At the foot of a UV lamp mast, one piece carries the six lower lamp holders and joins the column above to a steel flange below. All positions are from the mast's axis.

The column has six M6 screw ports at 91 mm radius, 60 degrees apart. Their screws come up through the flange. Midway between them, at 80 mm radius, stand the holders. Each has a foot 3 mm thick and two M3 × 8 screws 34 mm apart, across the radius. Under each holder a cable bushing in the flange stands 2 mm proud and 15 mm across. A bundle of cables 52 mm wide rises in the middle, and an earth tag is wanted beside it on an M4 × 6 screw.

A 202 mm ring is later lowered past this piece. A push on the mast's head brings 47 N m here. It works in strong UV-C light. Quantity: 200 a year.

Clamped between flange and column, this plate mostly sees pressure, so its threads and holes set the design. It is 8 mm 5052 aluminium, laser cut, with the small holes drilled and tapped, and a light powder coat. The threads and a 10 mm spot under the earth tag are masked before coating, because the coat would insulate the tag from the plate.

The thickness serves the holders. Their M3 × 8 screws reach 5 mm into the plate, and their tips stay 3 mm clear of the flange. The earth screw has its own M4 thread inside the column's core.

The outside is 200 mm, so the ring passes with 1 mm all round. A 60 mm hole in the middle clears the cable bundle by 4 mm. Under each holder a 16 mm hole clears the bushing's 15 mm rim, so the plate lies flat on the flange. Six 6.6 mm holes let the M6 screws run through into the column, which clamps all three pieces with one set of screws.

The part in build123d (millimetres):

```python
"""Lamp plate."""

import math
from functools import cache
from build123d import *

clear = {3: 3.4, 4: 4.5, 5: 5.5, 6: 6.6}  # clearance holes
column_r = 100
rib_bearings = [17 + 60 * k for k in range(6)]
lamp_bearings = [a - 30 for a in rib_bearings]
port_r = 91
earth_r = 55.5
earth_reach = 10
lamp_r = 80
lamp_plate_t = 8
lamp_grommet_hole = 14
core_hole = 60
holder_span = 34


def around(r, bearing):
    return r * math.sin(math.radians(bearing)), -r * math.cos(math.radians(bearing))


def circle_of(r, bearings):
    return [around(r, a) for a in bearings]


def holder_holes():
    return [(Rot(0, 0, a) * Pos(s * holder_span / 2, -lamp_r)).position for a in lamp_bearings for s in (-1, 1)]


plate_earth, floor_earth = [Rot(0, 0, a) * Pos(-earth_reach, earth_reach - earth_r) for a in lamp_bearings[1:3]]


@cache
def make_ring(bore, outside, height):
    """A flat ring, the plate's blank; its underside lies at z = 0."""
    with BuildPart() as ring:
        with BuildSketch():
            Circle(outside / 2)
            Circle(bore / 2, mode=Mode.SUBTRACT)
        extrude(amount=height)
    return ring.part


@cache
def make_lamp_plate():
    with BuildPart() as plate:
        add(make_ring(core_hole, 2 * column_r, lamp_plate_t))
        for spots, d in ((circle_of(port_r, rib_bearings), clear[6]), (circle_of(lamp_r, lamp_bearings), lamp_grommet_hole + 2), (holder_holes(), 3), ([plate_earth], 4)):
            with Locations(*spots):
                Hole(d / 2)
    return plate.part


result = make_lamp_plate()
```
